Taper roller bearings sit in six housings on a palletizing robot's linkage. Each needs a closure that also holds the bearing's outer ring in place.

- Housing: a 42 mm bore in a flat face at least 66 mm across, with six M4 threads, 9 mm deep, on a 53 mm circle.
- The outer ring lies 7 mm below the face, with a 0.5 mm shim on it. The part must press on the shim, outside 36 mm diameter.
- Inside that diameter, a washer and screw stand up to 7 mm above the ring's plane and must stay clear.
- Outward push: about 5 kN at worst, when a joint overruns.
- It comes off for setting the preload, and must not need hammering.
- Dust and hosing, IP65.
- 1,800 a year.

The bearing's preload is set by the shim, so the spigot's length matters most: 6.5 mm, which with the 0.5 mm shim reaches the ring. At 41.9 mm it slides into the bore. It is hollowed to 36 mm, and 1.5 mm further into the cap, which leaves 1.5 mm over the screw and a 4.5 mm end wall.

An O-ring in the spigot seals the bore. Its groove leaves the thinnest section, between 36 and 39 mm, about 177 mm². At 5 kN that is 28 MPa, easy for 6061-T6. The six M4 screws share the push at about 0.8 kN each.

The O-ring also makes the cap stick. A groove 2 mm deep and 1.5 mm high under the 64 mm rim therefore takes a screwdriver.

All faces are round, so the cap is turned from bar, drilled, and anodised against water.

CAD program (build123d, mm):

```python
"""Pivot cap."""

import math
from collections import namedtuple
from typing import NamedTuple
from build123d import *

def sizes(**named):
    return namedtuple("Sizes", named)(**named)


LEAD = 0.5  # lead-in chamfer
SLIP = 0.1
CLEARANCE = {3: 3.4, 4: 4.5, 5: 5.5, 6: 6.6, 8: 9, 10: 11, 12: 13.5, 16: 18}
COUNTERBORE = {4: 8, 5: 10, 6: 11, 8: 15, 10: 18, 12: 20, 16: 34}
DRILL_POINT = 140
GROOVE = sizes(deep=1.5, wide=2.8)
ROD_PIVOT = sizes(
    bearing=sizes(bore=20, outside=42, wide=15, cup=12), abutment=sizes(shoulder=25, bore=36, cage=2),  # 32004 X
    seal=sizes(shaft=28, outside=38, wide=5), cap=sizes(diameter=64, thick=6, thread=4, circle=53, screws=6),
)
PRY_GROOVE = sizes(deep=2, high=1.5)
CAP_SPIGOT = 6.5


def polar(radius, angle, about=(0, 0)):
    return about[0] + radius * math.cos(math.radians(angle)), about[1] + radius * math.sin(math.radians(angle))


def circle(diameter, count, start=0):
    return tuple(polar(diameter / 2, start + 360 * k / count) for k in range(count))


def up(z, x=0, y=0):
    return Plane((x, y, z), (1, 0, 0), (0, 0, 1))


def outline(points, plane=Plane.XY, radius=0):
    """A polygon; a corner's third number, or else radius, rounds it."""
    with BuildSketch(plane) as sketch:
        with BuildLine():
            radii = [p[2] if len(p) > 2 else radius for p in points]
            if any(radii):
                FilletPolyline([p[:2] for p in points], radius=radii, close=True)
            else:
                Polyline([p[:2] for p in points], close=True)
        make_face()
    face = sketch.sketch.face()
    return face if face.normal_at().dot(plane.z_dir) > 0 else -face


def rim(points):
    """A half section with its corners chamfered by their third number."""
    out = []
    for before, corner, after in zip([points[-1], *points], points, [*points[1:], points[0]]):
        at = Vector(corner[:2])
        out += [tuple(at + (Vector(other[:2]) - at).normalized() * corner[2])[:2] for other in (before, after)] if len(corner) > 2 else [corner]
    return out


def turned(points):
    """A half section of (radius, z) points, revolved about Z."""
    with BuildPart() as part:
        revolve(outline(points, Plane.XZ), Axis.Z)
    return part.part


def tube(inside, outside, z0, z1):
    return turned([(inside / 2, z0), (outside / 2, z0), (outside / 2, z1), (inside / 2, z1)])


def put(shape, *places, mode=Mode.ADD):
    with Locations(*places):
        add(shape, mode=mode)


def point(diameter):
    return diameter / 2 / math.tan(math.radians(DRILL_POINT / 2))


class Drilled(NamedTuple):
    """Plain holes, with a counterbore or spot face (diameter, height) that stands on the plane."""

    plane: Plane
    spots: tuple
    diameter: float
    depth: float
    sunk: tuple = ()
    reamed: bool = False
    through: bool = True
    lead: float = 0

    def tool(self):
        r = self.diameter / 2
        mouth = [(0, self.sunk[1]), (self.sunk[0] / 2, self.sunk[1]), (self.sunk[0] / 2, 0), (r, 0)] if self.sunk else [(0, 1), (r, 1)]
        if self.lead:
            mouth = [(0, 1), (r + self.lead + 1, 1), (r, -self.lead)]
        if self.through:
            return turned([*mouth, (r, -self.depth), (0, -self.depth)])
        pilot = r - 0.1  # a blind reamed hole ends in its drill's hole
        return turned([*mouth, (r, -self.depth), (pilot, -self.depth), (pilot, -self.depth - 1), (0, -self.depth - 1 - point(2 * pilot))])


def cleared(plane, spots, thread, depth, sunk=0):
    return Drilled(plane, spots, CLEARANCE[thread], depth, (COUNTERBORE[thread], sunk) if sunk else ())


def places(feature, lift=0):
    """Where each of a feature's holes lies, lift above its plane."""
    return [feature.plane.location * Pos(x, y, lift) for x, y in feature.spots]


def machine(*features):
    for feature in features:
        put(feature.tool(), *places(feature), mode=Mode.SUBTRACT)


def cap_spots(pivot):
    return circle(pivot.cap.circle, pivot.cap.screws, 180 / pivot.cap.screws)


def cap_section(pivot):
    (diameter, thick, *_), outside, room = pivot.cap, pivot.bearing.outside, pivot.abutment.bore / 2
    spigot, land = (outside - SLIP) / 2, diameter / 2 - PRY_GROOVE.deep
    return rim([(0, 1.5), (room, 1.5), (room, -CAP_SPIGOT), (spigot, -CAP_SPIGOT, LEAD), (spigot, 0), (land, 0), (land, PRY_GROOVE.high),
                (diameter / 2, PRY_GROOVE.high), (diameter / 2, thick, 1), (0, thick)])


CAP_RING = -1.5 - GROOVE.wide / 2  # the O-ring's place on a cap's spigot


def cap_holes(pivot):
    return cleared(up(pivot.cap.thick), cap_spots(pivot), pivot.cap.thread, pivot.cap.thick)


def spigot_groove(diameter, z):
    return tube(diameter - 2 * GROOVE.deep, diameter + 1, z - GROOVE.wide / 2, z + GROOVE.wide / 2)


pivot = ROD_PIVOT

with BuildPart() as part:
    revolve(outline(cap_section(pivot), Plane.XZ), Axis.Z)
    add(spigot_groove(pivot.bearing.outside, CAP_RING), mode=Mode.SUBTRACT)
    machine(cap_holes(pivot))

result = part.part
```
